Two pneumatic clamps face each other across a conveyor and hold a stack of trays. Each stands on two upright 20 mm rods, and this part ties the rods to the frame. Datum: the tray's middle along x, and the line through the rods.

- Rods at x ±168, with M6 threads in their ends.
- Two 50 mm wide frame bars lie across, with M6 slot nuts on the rods' line. For the front clamp they are at x -228 and 87; the rear clamp is turned half round, so there they are at x 228 and -87.
- On the bars stand 20 mm pillars, 27 mm inward of the rods' line.
- Loads per clamp: 260 N down, 52 mm inward of the rods, or up to 290 N outward, 206 mm above the bars.
- 80 a year, one version if possible.

A strip on the bars is enough, and twisting decides its material. The outward push gives 290 x 206 = 60 N m, 30 N m at each rod, and one rod stands 56 mm past its bar's edge. In steel 8 mm thick and 32 mm wide that makes about 52 MPa, and lets the clamp lean some 0.9 mm at the jaw. Aluminium would lean about three times as far. So it is S235, zinc-plated.

The pillars' edges are 17 mm from the rods' line, and the strip's half width is 16 mm. Its length is 484 mm, 14 mm past the outer screws.

One piece serves both clamps. Two holes, at x -228 and 87, would do for that, as the strip is the same on both sides of the rods' line; with four, at x ±228 and ±87, it goes on either way round, and each clamp uses two of them. The rods' screws are countersunk from below, so that their heads centre themselves and set the rods' distance. They lie 35 and 56 mm past the bars' edges, so the strip would lie flat with any head.

The outline is laser-cut, the holes are drilled in a jig.

CAD program (CadQuery, mm):

```python
"""Parting clamp foot. Drilled for either side of the conveyor.
y = 0 is the conveyor's middle, so the rods' line lies at y = -347; z = 0 lies on the bars."""

import cadquery as cq

CLEAR = {3: 3.4, 4: 4.5, 5: 5.5, 6: 6.6, 8: 9, 10: 11, 12: 13.5}
BOTH = (-1, 1)
UPPER_BARS = (205, 580, 895)
PARTING_X = 808
WORK_X = 1420
CLAMP_Y = 337
CLAMP_T = 20
FOOT_T = 8
CLAMPS = {"Work": (WORK_X, 258, 80, 938), "Parting": (PARTING_X, 378, 168, 1016)}  # x, block length, rods, height of the cylinder

ROD_Y = -CLAMP_Y - CLAMP_T / 2
PARTING_FOOT_HOLES = [x - PARTING_X for x in UPPER_BARS[1:]]

rods, end = CLAMPS["Parting"][2], PARTING_X - UPPER_BARS[1] + 14
part = (
    cq.Workplane("XY", origin=(0, ROD_Y, 0))
    .box(2 * end, 32, FOOT_T, centered=(True, True, False))
    .edges("|Z")
    .fillet(4)
    .faces(">Z")
    .workplane(origin=(0, ROD_Y, FOOT_T))
    .pushPoints([(k * x, 0) for x in PARTING_FOOT_HOLES for k in BOTH])
    .hole(CLEAR[6])
    .faces("<Z")
    .workplane(origin=(0, ROD_Y, 0))
    .pushPoints([(k * rods, 0) for k in BOTH])
    .cskHole(CLEAR[6], 2 * 1.12 * 6, 90)
)

result = part
```
